- Hard stop for a robot's shoulder. It hangs from the turning link and strikes the fixed flange at either end of the swing.
- Datum: link's underside, 139 mm from the shoulder axis.
- Link: 18 mm bore through its 8 mm lower wall; above a hollow, a 14 mm web starts 42 mm up, with an M12 through thread.
- Flange: top 2 mm below the link, 20 mm thick, sides 87 mm from the axis, with a flat 0.5 mm deep where the ring lands.
- A urethane ring, 32 mm outside, 18 mm inside and 13 mm long, is glued on and must strike first, at about 132.4°.
- Metal must then stop the link before 134.9°, where it would hit a bracket.
- Force: 4.2 kN from the drive's peak torque.
- Fitted and changed from below with a hand key.
- 1,500 a year.

A single turned pin does the whole job: thread, shank, collar and peg. Its shank, 17.92 mm thick, bears in the link's wall, and its shoulder seats on the web 42 mm up. The two supports share the bending, which the M12 thread alone should not take.

The ring's middle is 13.5 mm below the link, about 17.5 mm from the middle of the wall. That bends the shank with 4.2 kN × 17.5 mm = 74 N m, or 130 MPa. Quenched and tempered 42CrMo4 bears this easily.

That is a steady push. Run in at 240°/s, a 20 kg load 1 m out carries 175 J, and the arm's own mass adds to it. The shank yields near 750 MPa, or 24 kN on the ring, so in the 3 mm before the collar lands the ring could take 75 J at the very most. The other 100 J would fall on the last 1 mm before the bracket, with 100 kN and some 1,500 MPa in the shank. As drawn, the pin bends and the link strikes the bracket. No cure lies within the brief: the link's bore sets the shank, and a ring that strikes first, at 132.4°, leaves only these 4 mm. The lead engineer has to choose between two ways out before the pin is made.

The first gives up some swing. A shock absorber for each end acts ahead of the ring, with 20 mm of stroke at a steady 20 kN. That is 400 J, which leaves 225 J for the arm's own mass and the drive's push. Such an absorber is some 45 mm thick, but centred on the ring it would touch the link at 27 mm. It therefore needs its own seat on the pedestal, and its own striker under the link, clear of the dog's path. At the dog's radius 20 mm is 8°, so the swing ends at about 124°. The speed with 20 kg must stay within 240°/s.

The second keeps the swing. The shoulder's motor, which has no brake, gets one, and a safety-rated limit on the speed towards both ends brings the link to rest before 132.4° even if the drive fails. The absorbers are the better choice, because they work without electronics. Until one of the two is settled, the pin is good for the drive's steady push only.

The collar sets the metal stop. At 25 mm diameter it meets the flange's side at 134.3°. Below about 23 mm the link would reach the bracket first. It starts 1 mm under the link, so that the shoulder seats and not the collar, and it ends at 7 mm, overlapping the flange by 5 mm. Below it the peg carries the ring. An 8 mm hexagon socket in the tip takes the key.

The part in FreeCAD (millimetres):

```python
"""Shoulder dog."""

import math
import FreeCAD as App
import Part
from FreeCAD import Vector


def tan(degrees):
    return math.tan(math.radians(degrees))


LEAD_IN = 0.5  # chamfer on the shank's shoulder and the peg's tip
LINK_HALF_HEIGHT = 49
LINK_WEB = 14
POST = 18
POST_PLAY = 0.08
POST_THREAD, POST_STUB, POST_RELIEF, POST_SOCKET = 12, 16, (9.4, 3), (8, 6)  # the dog passes through the link's wall and screws into its web
POST_SHANK = LINK_HALF_HEIGHT - LINK_WEB / 2
SHOULDER_STOP = dict(collar=25, root=7, peg=POST - POST_PLAY, ring=32, length=13, gap=1)  # root: from the link to the ring


def half_section(*points):
    """A profile of (radius, z), to be revolved about z."""
    corners = [Vector(r, 0, z) for r, z in points]
    return Part.Face(Part.makePolygon(corners + corners[:1]))


def stop_pin(height, *collar):
    """z = 0 in the link's underside, and z points away from the link: down, as the dog hangs. The shank is borne in the link's wall, and its shoulder seats on the web."""
    r, c, (neck, relief), (key, depth) = (POST - POST_PLAY) / 2, LEAD_IN, POST_RELIEF, POST_SOCKET
    stub, shoulder, tip = POST_THREAD / 2, -POST_SHANK, -POST_SHANK - POST_STUB
    pin = half_section((0, tip), (neck / 2, tip), (stub, tip + stub - neck / 2), (stub, shoulder - relief), (neck / 2, shoulder - relief), (neck / 2, shoulder),
                       (r - c, shoulder), (r, shoulder + c), *collar, (r, height - c), (r - c, height), (0, height)).revolve(Vector(0, 0, 0), Vector(0, 0, 1), 360)
    bore = half_section((0, height), (key / 2, height), (key / 2, height - depth - 2),
                        (0, height - depth - 2 - key / 2 * tan(20))).revolve(Vector(0, 0, 0), Vector(0, 0, 1), 360)
    return pin.cut(bore).cut(hexagon(key, height - depth, height))


def hexagon(across, low, high):
    radius = across / 2 / math.cos(math.radians(30))
    corners = [Vector(radius * math.cos(math.radians(60 * i)), radius * math.sin(math.radians(60 * i)), low) for i in range(6)]
    flats = Part.Face(Part.makePolygon(corners + corners[:1]))
    return flats.extrude(Vector(0, 0, high - low))


s = SHOULDER_STOP

result = stop_pin(s["root"] + s["length"], (s["peg"] / 2, s["gap"]), (s["collar"] / 2, s["gap"]), (s["collar"] / 2, s["root"]), (s["peg"] / 2, s["root"]))
Part.show(result)
```
